- Tightens the tilt joint of a phone holder by finger and thumb, and loosens it with half a turn.
- Datum: the face where it bears on the joint, on the screw's axis; sizes in mm.
- It turns a standard M5 x 30 hexagon bolt, head 8 across flats and 3.5 high, and must never slip on it.
- The bolt's nut lies from 18.65 to 23.35 beyond the bearing face. The tip should pass right through it.
- The bearing face on the joint is a raised disc 11.5 across.
- The phone holder's plate swings round the same axis, no nearer than 22.
- Bolt tension: about 200 N.
- Handled outdoors with damp fingers.
- One per product, 200,000 a year.

A pull of 200 N takes about 100 N mm in the M5 thread and 0.2 x 200 x 4 = 160 N mm on the hub's face. Finger and thumb press midway along the wings, about 9 mm from the axis, so each needs only about 260 / 18 = 14 N for that. The wings are 25 mm across, and stay well inside the 22 mm of free radius.

The knob is PC-ABS moulded over the bolt's head, so the hexagon can't slip and nothing has to be glued. The hub is 11.5 mm across like its seat, which leaves 1.1 mm of plastic at the hexagon's corners. The head sits 6.35 mm behind the bearing face. The bolt's tip then comes 0.3 mm past the nut, and the pull spreads over about 35 mm² of plastic, some 6 MPa. The wings are 4.2 mm thick with 0.8 mm edge radii for the fingers. The hub's outer end slopes down to their thickness. The bolt lies in the mould's parting plane.

CAD program (CadQuery, mm):

```python
"""Wing knob. The screw's axis is x, from the middle of the joint outward; the bearing face is at x = 9.65."""

import math

import cadquery as cq

DRAFT = 1
FORK_W = 19
SEAT_H = 0.15
BOLT_D = 5
BOLT_L = 30
BOLT_AF = 8
BOLT_HEAD = 3.5
BOLT_X = 16
HUB_D, WING_SPAN, WING_X, WING_T, WING_R = 11.5, 25, (14, 24.2), 4.2, 2.5
KNOB_SEAT = FORK_W / 2 + SEAT_H


def make_bolt():
    plane = cq.Workplane("YZ").workplane(offset=BOLT_X)
    head = plane.polygon(6, BOLT_AF / math.cos(math.pi / 6)).extrude(BOLT_HEAD)
    shank = plane.circle(BOLT_D / 2).extrude(-BOLT_L)
    return head.union(shank)


end = WING_X[1]
hub = (
    cq.Workplane("YZ")
    .workplane(offset=KNOB_SEAT)
    .circle(HUB_D / 2)
    .extrude(end - 0.4 - KNOB_SEAT)
)

# the hub's end falls away to the wings' thickness
slope = (
    cq.Workplane("XY")
    .polyline([(end - 3, HUB_D / 2 + 0.1), (end, 1), (end, HUB_D / 2 + 0.1)])
    .close()
    .extrude(HUB_D, both=True)
)
hub = hub.cut(slope).cut(slope.mirror("XZ"))

wing_outline = cq.Sketch().rect(end - WING_X[0], WING_SPAN).vertices().fillet(WING_R)
wings = (
    cq.Workplane("XZ")
    .center(sum(WING_X) / 2, 0)
    .placeSketch(wing_outline)
    .extrude(WING_T / 2, taper=2 * DRAFT)
    .faces("<Y")
    .edges()
    .fillet(0.8)
    .mirror("XZ", union=True)
)

result = hub.union(wings).cut(make_bolt())
```
